- Spreads the push of a leaning backpack from a wide pad plate to a narrow bracket, at the top of a worn load frame.
- Datum: the axis of the one M5 screw that clamps all three.
- Bracket, in front: 3 mm thick, 46 mm wide, flat from 14 mm below the datum to 15 mm above.
- Pad plate, behind: 104 x 48 mm, 1.5 mm thick, of aluminium 5052-H32, with a nut 2 mm high on its far side. The screw is 12 mm long.
- Push: up to 400 N, when the wearer stoops by 45° with a 70 kg pack.
- Rain, sun, -30 to +50 °C.
- 200 a year.

The pad plate is thin and overhangs the bracket by 29 mm at each side. It would bear an evenly spread push, but a pack that leans on one end of it with all 400 N would fold it round the bracket's edge. The block backs it up over 92 mm.

Bracket, plate and nut take 6.5 mm of the 12 mm screw. A 5 mm block leaves 0.5 mm of thread beyond the nut.

With 400 N spread evenly over the plate, each 29 mm overhang bears 112 N at 14.5 mm. On the block's section of 28 x 5 mm alone that is 14 MPa, easy for acetal. All 400 N on one overhang would make 50 MPa, but the plate is about as stiff as the block and takes half of it. That leaves 25 MPa, well below acetal's yield of some 65 MPa. Acetal also needs no paint if it is UV-stabilised, and doesn't rot or swell in rain, as wood would.

The height of 28 mm keeps the block on the bracket's flat part. The corners are rounded to 9 mm, and the 5.5 mm hole clears the screw. It is a flat piece, so it is simply routed from sheet; under a laser, acetal gives off toxic formaldehyde.

The part in FreeCAD (millimetres):

```python
"""Rest block."""

import FreeCAD as App
import Part
from FreeCAD import Vector

CLEAR = {4: 4.5, 5: 5.5, 6: 6.6, 8: 9}
REST_BLOCK = (92, 28, 5)
REST_SCREW_D = 5


def rest_sheet(size, corner, hole):
    length, width, thick = size
    block = Part.makeBox(length, width, thick, Vector(-length / 2, -width / 2, 0))
    corners = [e for e in block.Edges if e.BoundBox.ZLength > thick / 2]
    block = block.makeFillet(corner, corners)
    return block.cut(Part.makeCylinder(hole / 2, thick + 2, Vector(0, 0, -1)))


def rest_block_sheet():
    return rest_sheet(REST_BLOCK, 9, CLEAR[REST_SCREW_D])


result = rest_block_sheet()
Part.show(result)
```
